Guests see this part closest: the left forearm and open hand under a robot's tray. 200 a year.

Datum is the centre of the elbow cuff's face, with y up and z level toward the fingers.

- The cuff's face is square to a line that rises at 35° toward the hand. It is flat to a radius of about 48 mm, with a 66 mm hole.
- A 22 mm steel tube comes out of the cuff along that line and ends under a steel hand plate, 26 × 62 mm. The plate's top is at y 164.6 and its middle at z 226.5, with two M5 threads 25 mm before and behind the middle.
- On the palm lies a 40 mm wide tray plate, from z 187 to 405. It is screwed through your part into the hand plate.

The steel takes the bending as far as the hand plate. Your palm is squeezed between the plates while the tray presses down with up to 175 N. Of that, 150 N is a guest leaning on the tray's front corner, over the fingertips. Wet cloths and warm dishes; no visible seam.

A closed arm and hand without a seam has to be moulded hollow. At 200 a year that means rotational moulding, in PA6, which stands warm dishes and the pressure between the plates. The wall is 3 mm. The mould's parting line is sanded off and painted over.

The palm is cut flat at y 167.6, so a 3 mm wall fills the space over the hand plate and the tray plate bears along its whole length. Rotational moulding holds such a wall only to about 0.5 mm either way, so clamp the palm to the hand plate while the glue at the root sets. Two 8 mm holes let the M5 screws pass. Over the hand plate the tray's load goes straight through the wall into steel. But the tray plate runs on 147 mm past it, over the hollow hand, and the guest's 150 N at that end makes 22 N m. Even alone, the hollow hand carries this at about 3 MPa, where damp PA6 yields near 40. The rear screw holds against it with about 400 N, so the wall bears about 570 N at the hand plate's front edge: some 3 MPa over the first 10 mm, less the screw hole.

The root is flat and square to the 35° line, to be bonded to the cuff. It is 92 mm wide, inside the cuff's flat. A 50 mm hole there lets the shell slide over the steel tube, with the hand plate tilted through.

The two screw holes are wide because nylon swells. From dry to room humidity PA6 grows about 0.7%, which is 2 mm over the 277 mm from cuff to hand plate, and a 5.5 mm hole would give an M5 screw 0.25 mm. An 8 mm hole gives it 1.5 mm, which is still short of 2 mm. So each moulding first takes up its moisture in warm, damp air, until it weighs about 10 g more than fresh from the mould (2.7% of 380 g). Only then is it drilled, painted and bonded, with the holes centred on the hand plate's threads. The mould is cut so that the part has its drawn size after swelling. Drier or damper rooms then move it by about half as much, 1 mm either way, and the holes take that.

The fingers are shallow grooves, 3.5 mm deep and 21 mm apart. Separate fingers would mould badly and break. The tip is cut flat at z 405, level with the tray plate's end.

The model, in build123d:

```python
"""Left forearm."""

import functools
import math
from bisect import bisect
from itertools import accumulate
from build123d import *

BODY_Y = 30  # the shoulder's y in the robot's own coordinates: it faces -y, and +x is its left
FOREARM_WALL = 3
SHOULDER = (225, BODY_Y, 1196)  # middle of the armhole
ARM_LEAN, ARM_SPREAD, ARM_LENGTH, ARMHOLE_X = 16, 9, 340, -52
CUFF_X = 4
CUFF_FRONT = 62
FOREARM_RISE, FOREARM_TOE_IN, FOREARM_BORE = 35, 8, 50
FOREARM_ROWS = [
    (-45, 0, 45, -32, 55, 55, 2), (0, 0, 46, 0, 56, 56, 2), (50, 0, 47, 35, 57, 57, 2), (110, 0, 42, 77, 51, 51, 2), (170, 0, 35, 119, 42, 42, 2),
    (205, 1, 36, 140, 37, 41, 2.1), (240, 6, 48, 155, 28, 35, 2.4), (280, 10, 57, 162, 25, 31, 2.8), (308, 10, 57, 164, 24, 28, 3),
    (335, 1, 46, 165, 23, 26, 3), (370, 0, 43, 166, 22, 24, 3), (395, 0, 35, 166, 19, 21, 2.6), (412, 0, 22, 166, 14, 15, 2.3)]
FINGERTIP, FINGER_PITCH, FINGER_GROOVE, KNUCKLES = 405, 21, 3.5, 300
TRAY = (0, -392, 1048)  # middle of its rim's lower edge, level with the palms
FLANGE = 6
HAND_SCREWS, HAND_HOLE = 50, 8  # the holes leave the nylon room to swell round an M5 screw


def between(rows):
    """The section at any share of the way along the rows, on curves that pass through them without overshoot."""
    steps = [math.hypot(b[0] - a[0], max(abs(b[1] - a[1]) + abs(b[2] - a[2]), abs(b[4] - a[4]))) for a, b in zip(rows, rows[1:])]
    run = [0, *accumulate(steps)]
    rates = [[(v - u) / h for u, v in zip(a, b)] for a, b, h in zip(rows, rows[1:], steps)]
    slopes = [rates[0], *([2 * p * q / (p + q) if p * q > 0 else 0 for p, q in zip(a, b)] for a, b in zip(rates, rates[1:])), rates[-1]]

    def row(share):
        k = min(max(bisect(run, share * run[-1]) - 1, 0), len(steps) - 1)
        h = steps[k]
        t = (share * run[-1] - run[k]) / h
        return [(1 + 2 * t) * (1 - t) ** 2 * a + t * (1 - t) ** 2 * h * p + t * t * (3 - 2 * t) * b + t * t * (t - 1) * h * q
                for a, b, p, q in zip(rows[k], rows[k + 1], slopes[k], slopes[k + 1])]
    return row


def surface(rows, relief=None):
    """Gives spot(share, turn, depth): the point that lies depth under the skin. relief(x, z) raises the underside, toward -y."""
    row = between(rows)

    def skin(share, turn):
        z, x, half, y, front, back, fullness = row(share)
        c, s = math.cos(math.radians(turn)), math.sin(math.radians(turn))
        r = (abs(c) ** fullness + abs(s) ** fullness) ** (-1 / fullness)
        x, y = x + half * r * c, y + (back if s > 0 else front) * r * s
        return Vector(x, y - (relief(x, z) * math.tanh(3 * s * s) if relief and s < 0 else 0), z)

    def spot(share, turn, depth=0):
        outward = (skin(share, turn + 0.5) - skin(share, turn - 0.5)).cross(skin(share + 0.004, turn) - skin(share - 0.004, turn))
        return skin(share, turn) - outward.normalized() * depth
    return spot


@functools.cache
def lofted(spot, depth=0, seam=90, sections=24, points=24):
    """The solid that lies depth under a skin; its flat ends are cut off later. seam: the turn at which its face closes."""
    wires = []
    for i in range(sections):
        ring = [spot(i / (sections - 1), seam + 360 * k / points, depth) for k in range(points)]
        if i in (0, sections - 1):
            level = sum(p.Z for p in ring) / points
            ring = [Vector(p.X, p.Y, level) for p in ring]
        wires.append(Wire([Edge.make_spline(ring, periodic=True, parameters=list(range(points + 1)))]))
    return Solid.make_loft(wires)


def fingers(x, z):
    """Three grooves between the fingers, and a longer one beside the thumb."""
    groove = lambda k, start: math.exp(-((x - k * FINGER_PITCH) / 7) ** 2) / (1 + math.exp((start - z) / 10))
    return -FINGER_GROOVE * (sum(groove(k, KNUCKLES) for k in (-1, 0, 1)) + groove(2, KNUCKLES - 40))


FOREARM = surface(FOREARM_ROWS, fingers)


def arm_place(side):
    return Pos(side * SHOULDER[0], *SHOULDER[1:]) * Rot(0, side * ARM_SPREAD, 0) * Rot(-ARM_LEAN, 0, 0) * Pos(side * (FLANGE - ARMHOLE_X), 0, -ARM_LENGTH)


def forearm_place(side):
    """On the cuff's face: z level and forward, y up."""
    return Pos((arm_place(side) * Pos(side * CUFF_X, -CUFF_FRONT, 0)).position) * Rot(0, 0, -side * FOREARM_TOE_IN) * Rot(90, 0, 0)


def way(place, direction=(0, 0, 1)):
    return (place * Pos(direction)).position - place.position


ROOT = Rot(-FOREARM_RISE, 0, 0)  # z along the forearm, in the forearm's frame
PALM = TRAY[2] - forearm_place(1).position.Z
HAND_PLATE_Y = PALM - FOREARM_WALL - FLANGE
HAND_PLATE_Z = HAND_PLATE_Y / math.tan(math.radians(FOREARM_RISE))
HAND_SPOTS = [(0, y * HAND_SCREWS / 2) for y in (1, -1)]


def block(width, depth, height, place):
    return Solid.make_box(width, depth, height).moved(place * Pos(-width / 2, -depth / 2, 0))


def keep(part, origin, normal):
    """What lies on the normal's side of a plane."""
    return part & block(4000, 4000, 2000, Plane(origin, z_dir=normal).location)


def drill(places, diameter, depth):
    """Holes along z of each place, depth to either side of it."""
    with Locations(*places):
        Cylinder(diameter / 2, 2 * depth, mode=Mode.SUBTRACT)


def handed(part, side):
    return part if side > 0 else mirror(part, Plane.YZ)


@functools.cache
def forearm_body(depth=0):
    body = keep(lofted(FOREARM, depth, 90, 36, 60), way(ROOT) * depth, way(ROOT))
    return keep(keep(body, (0, PALM - depth, 0), (0, -1, 0)), (0, 0, FINGERTIP - depth), (0, 0, -1))


side = 1

with BuildPart() as forearm:
    add(forearm_body())
    add(forearm_body(FOREARM_WALL), mode=Mode.SUBTRACT)
    drill([ROOT], FOREARM_BORE, 8)
    drill([Pos(0, PALM, HAND_PLATE_Z + y) * Rot(90, 0, 0) for x, y in HAND_SPOTS], HAND_HOLE, 6)

result = handed(forearm.part, side)
```
